In a telescoping robot arm, a small servo drives a rack through a gear that stands off from the servo's horn. Design the piece that carries the gear. Distances count from the horn's face. The horn is 22 mm across, with M2 threads 5 mm deep on a 16 mm circle, eight at 45°, and a centre boss 8 mm across and 2 mm high. The gear lies from 5.25 to 15.75 mm, has a hexagonal bore 8 mm across flats and is 20.8 mm over its teeth. The tooth force is limited to 28 N, but a wrong setting could bring the servo's full 2.5 N m. There is no bearing beyond the gear, so it must run true. The gear should be replaceable. Two are needed a year.

True running comes first, since nothing supports the far end. I turn the hub from aluminium bar, with an 8.1 mm recess that centres on the horn's boss, and mill the hexagon afterwards.

The flange is 22 mm across and 3 mm thick. Four M2 screws hold it, and their 2 mm heads end at 5.0 mm, just under the gear's back face at 5.25 mm. At 2.5 N m each screw sees 2.5/(4 × 0.008) = 78 N. A shoulder 11 mm across sets the gear's position and still clears the screw heads by 0.6 mm.

The hexagon is 7.9 mm across flats, a sliding fit in the gear, and carries the torque without a key. It ends 0.3 mm short of the gear's front face, so a washer and an M4 screw in the hub's end clamp the gear against the shoulder and not the hub. A coned tip starts the gear on the hexagon. Taking out one screw changes the gear.

The model, in FreeCAD:

```python
"""Pinion hub. z = 0 seats on the horn."""

import math
import FreeCAD as App
import Part
from FreeCAD import Vector

PLAY = 0.3  # spare depth over the horn's boss
CLEAR = {2: 2.2, 2.5: 2.8, 3: 3.4, 4: 4.5, 5: 5.5}  # clearance holes
SMALL = dict(flange=14.5, face=20.25, horn=22, circle=16, boss=8)
HORN_BOSS_T = 2
HORN_RECESS = (SMALL["boss"] + 0.1, HORN_BOSS_T + PLAY)  # across and deep; centres the hub on the horn's boss
BRACKET_Y = 54
PINION_Y = 3.5
PINION_W = 10.5
HUB_HEX = 7.9
HUB_END_D = 7.2
HUB_FLANGE_T, HUB_SHOULDER_D, HUB_THREAD = 3, 11, 9
EXTENSION_SERVO_Y = BRACKET_Y - SMALL["flange"]
EXTENSION_HORN_Y = EXTENSION_SERVO_Y - SMALL["face"]
HUB_SHOULDER = EXTENSION_HORN_Y - PINION_Y - PINION_W
HUB_L = HUB_SHOULDER + PINION_W - 0.3


def polar(start, angle, along, across=0):
    a = math.radians(angle)
    return (start[0] + along * math.cos(a) - across * math.sin(a), start[1] + along * math.sin(a) + across * math.cos(a))


def bolt_circle(servo, count):
    return [polar((0, 0), 45 + 360 / count * k, servo["circle"] / 2) for k in range(count)]


flange = Part.makeCylinder(SMALL["horn"] / 2, HUB_FLANGE_T)
shoulder = Part.makeCylinder(HUB_SHOULDER_D / 2, HUB_SHOULDER)
hex_r = HUB_HEX / 2 / math.cos(math.radians(30))  # to a corner
corners = [Vector(*polar((0, 0), 60 * k, hex_r), 0) for k in range(6)]
hexagon = Part.Face(Part.makePolygon(corners + corners[:1])).extrude(Vector(0, 0, HUB_L))
hub = flange.multiFuse([shoulder, hexagon]).removeSplitter()

# lead-in
profile = Part.makePolygon([
    Vector(HUB_END_D / 2, 0, HUB_L),
    Vector(HUB_END_D / 2 + 2, 0, HUB_L - 2),
    Vector(HUB_END_D / 2 + 2, 0, HUB_L),
    Vector(HUB_END_D / 2, 0, HUB_L),
])
hub = hub.cut(Part.Face(profile).revolve(Vector(0, 0, 0), Vector(0, 0, 1), 360))

hub = hub.cut(Part.makeCylinder(HORN_RECESS[0] / 2, HORN_RECESS[1]))
hub = hub.cut(Part.makeCylinder(2, HUB_THREAD, Vector(0, 0, HUB_L - HUB_THREAD)))  # M4
hub = hub.cut(Part.makeCylinder(1.65, HUB_L + 2, Vector(0, 0, -1)))
for x, y in bolt_circle(SMALL, 4):  # the horn's threads: M2 on a 16 circle
    hub = hub.cut(Part.makeCylinder(CLEAR[2] / 2, HUB_FLANGE_T + 2, Vector(x, y, -1)))

result = hub.removeSplitter()
Part.show(result)
```
